Two stacked beams carry the rotor pod of a drone's folding front arm, and this is one of them; 160 are needed a year, for outdoor use. Measured from the fold pivot along its centre line, these stand upright in it: 23 mm bushes at 0, in a block that reaches from −24 to 28; a 10 mm stow pin at 70; a 14 mm clamping sleeve at 138; and 12 mm pod sleeves at 510.9 and 543.9. A cable socket of 19.6 × 31.6 enters one side at 39, with M3 screws at 70, 13 above and below the centre, and its two 9 mm leads and one 4 mm lead run on to the pod; the deck leaves 60.6 mm of height, the pod 40.4 mm of width, the beam must end 50 mm short of the rotor axis at 646, and its share of the lift there is 590 N.

A closed tube carries the bending and hides the leads. I take 6061 box of 40 × 60 × 3, which fills the deck and the pod with 0.6 and 0.4 mm to spare. At the pivot the lift gives 590 × 0.646 = 381 N m. With the bush holes cut out the section modulus is 5.0 cm³, so the stress is about 76 MPa, well under yield.

The inside is 34 mm wide. Beside the 14 mm sleeve 10 mm stay free, so a 9 mm lead just passes; a 4 mm wall would leave it no play.

The tube is sawn to 615 mm, from 24 behind the pivot to 55 short of the rotor axis. All upright holes go through both walls, with 0.1 mm of play where a sleeve is bonded in. The socket's window is milled in one side wall only, 20 × 32, and starts 1 mm beyond the root block.

The part in FreeCAD (millimetres):

```python
"""Front beam."""

import math
import FreeCAD as App
import Part
from FreeCAD import Vector

SPAN = 2500
POD_BEARING = {"front": -60, "side": 0, "rear": 60}  # the pods stand on a regular hexagon
PIVOT = {"front": (258, -551), "side": (55, 0), "rear": (165, 490)}
LOCK_AT = {"front": 138, "side": 120, "rear": 204}  # along the arm, from its pivot
PLUG_AT = {"front": 25, "side": 85, "rear": 50}
BEAM_W, BEAM_H, BEAM_WALL, BEAM_R, BEAM_TAIL = 40, 60, 3, 4, 24
BOND = 0.1  # play of a bonded seat
BUSH_OD = 23
LOCK_SLEEVE_D = 14
POD_SLEEVE_D = 12
STOW_AT, STOW_BORE = 70, 10.1  # a ball lock pin goes up through two plates and the lower beam, and catches in the upper one
PLUG_WINDOW, PLUG_WINDOW_AT, PLUG_WINDOW_R, PLUG_SCREW_AT, PLUG_SCREW_Z = (20, 32), 14, 3.5, 45, 13
BEAM_END = 55
POD_BOLTS = (135, 102)  # inboard of the rotor axis
X, Y, Z = Vector(1, 0, 0), Vector(0, 1, 0), Vector(0, 0, 1)


def polar(radius, angle):
    return radius * math.cos(math.radians(angle)), radius * math.sin(math.radians(angle))


POD_AT = {kind: polar(SPAN / 2, bearing) for kind, bearing in POD_BEARING.items()}
ARM_L = {kind: math.dist(PIVOT[kind], POD_AT[kind]) for kind in PIVOT}


def beam_holes(kind):
    return [(0, BUSH_OD + BOND), (STOW_AT, STOW_BORE), (LOCK_AT[kind], LOCK_SLEEVE_D + BOND), *[(ARM_L[kind] - x, POD_SLEEVE_D + BOND) for x in POD_BOLTS]]


def rounded_box(length, width, height, corner, radius, axis):
    """A box with its four edges along the axis rounded."""
    box = Part.makeBox(length, width, height, corner)
    return box.makeFillet(radius, [e for e in box.Edges if abs(e.Curve.Direction.dot(axis)) > 0.5])


kind = "front"

length = BEAM_TAIL + ARM_L[kind] - BEAM_END
inner_w, inner_h = BEAM_W - 2 * BEAM_WALL, BEAM_H - 2 * BEAM_WALL
tube = rounded_box(length, BEAM_W, BEAM_H, Vector(-BEAM_TAIL, -BEAM_W / 2, -BEAM_H / 2), BEAM_R, X)
tube = tube.cut(rounded_box(length, inner_w, inner_h, Vector(-BEAM_TAIL, -inner_w / 2, -inner_h / 2), BEAM_R - BEAM_WALL, X))

for x, d in beam_holes(kind):
    tube = tube.cut(Part.makeCylinder(d / 2, 2 * BEAM_H, Vector(x, 0, -BEAM_H), Z))

# the plug's window and screws go through the +y wall only
window_l, window_h = PLUG_WINDOW
window_x = PLUG_AT[kind] + PLUG_WINDOW_AT
tube = tube.cut(rounded_box(window_l, BEAM_W, window_h, Vector(window_x - window_l / 2, 0, -window_h / 2), PLUG_WINDOW_R, Y))
for s in (-1, 1):
    tube = tube.cut(Part.makeCylinder(3 / 2, BEAM_W, Vector(PLUG_AT[kind] + PLUG_SCREW_AT, 0, s * PLUG_SCREW_Z), Y))  # M3

result = tube
Part.show(result)
```
